Welding current leaves a turning chuck through a spindle and two sprung brushes. The brush holders are live; the steel cradle that they hang from is earthed. This piece holds one to the other.

Datum: the spindle's axis, x along the line of the brushes.

- The spindle is 45 mm across and passes through, turning, without touching.
- Each holder has a foot from x = 30 to 94, 70 mm wide, with two M5 x 16 screws at x = ±62, y = ±27. The foot is 5 mm thick.
- Above is the cradle's flat 15 mm steel top, with M6 threads at x = ±113, y = ±43.
- The piece goes in through a hatch of 150 x 300 mm.
- Current 350 A, so the holders run warm. Brush dust settles here.
- 150 a year.

Live and earthed screws meet in this one plate, so it must insulate, hold a thread and stand warmth. Phenolic laminate does all three, and is routed from sheet.

At 250 x 110 mm it takes the four M6 screws and passes the hatch. The bore is 48 mm, 1.5 mm clear of the spindle all round.

The thickness comes from the M5 threads. The screws enter 11 mm, so the threads are 12.5 mm deep and their drilled holes 14.1 mm. They end blind, so that no open hole leads from the live screws to the cradle. In 20 mm sheet, 5.9 mm of solid laminate stays above them.

On the surface, nearly 15 mm lies between a holder's foot and the washer of the nearest earthed screw, which leaves a path to wipe clean of brush dust.

The part in CadQuery (millimetres):

```python
"""Brush plate, drawn upside down: z = 0 lies against the cradle, and the holders sit on z = 20."""

import cadquery as cq


def corners(width, height):
    return [(i * width / 2, j * height / 2) for i, j in ((-1, -1), (1, -1), (1, 1), (-1, 1))]


def both_sides(points):
    """The points, then their mirror images about x = 0, in order round an outline."""
    return points + [(-x, y) for x, y in points[::-1] if x]


PITCH = {3: 0.5, 4: 0.7, 5: 0.8, 6: 1, 8: 1.25, 10: 1.5, 12: 1.75, 16: 2, 20: 2.5}  # ISO metric coarse
CLEAR = {3: 3.4, 4: 4.5, 5: 5.5, 6: 6.6, 8: 9, 10: 11, 12: 13.5, 16: 17.5}  # ISO 273 medium
COLLECTOR = (45, 178)
BRUSH_PLATE, BRUSH_PLATE_SCREWS, BRUSH_SCREWS = (250, 110, 20), corners(226, 86), [(62, -27), (62, 27)]
BRUSH_PLATE_BORE, BRUSH_THREAD = COLLECTOR[0] + 3, 12.5  # the threads are blind: 5.9 of solid laminate lie between their drilled holes and the cradle


def tap_drill(m):
    return round(m - PITCH[m] + 0.01, 1)


plate = (
    cq.Workplane("XY")
    .box(*BRUSH_PLATE, centered=(True, True, False))
    .edges("|Z")
    .fillet(6)
)

plate = (
    plate.faces(">Z")
    .workplane(origin=(0, 0, 0))
    .hole(BRUSH_PLATE_BORE)
    .pushPoints(BRUSH_PLATE_SCREWS)
    .hole(CLEAR[6])
)

# Blind threads, drilled two pitches deeper.
plate = (
    plate.faces(">Z")
    .workplane(origin=(0, 0, 0))
    .pushPoints(both_sides(BRUSH_SCREWS))
    .hole(tap_drill(5), BRUSH_THREAD + 2 * PITCH[5])
    .pushPoints(both_sides(BRUSH_SCREWS))
    .hole(5, BRUSH_THREAD)
)

result = plate
```
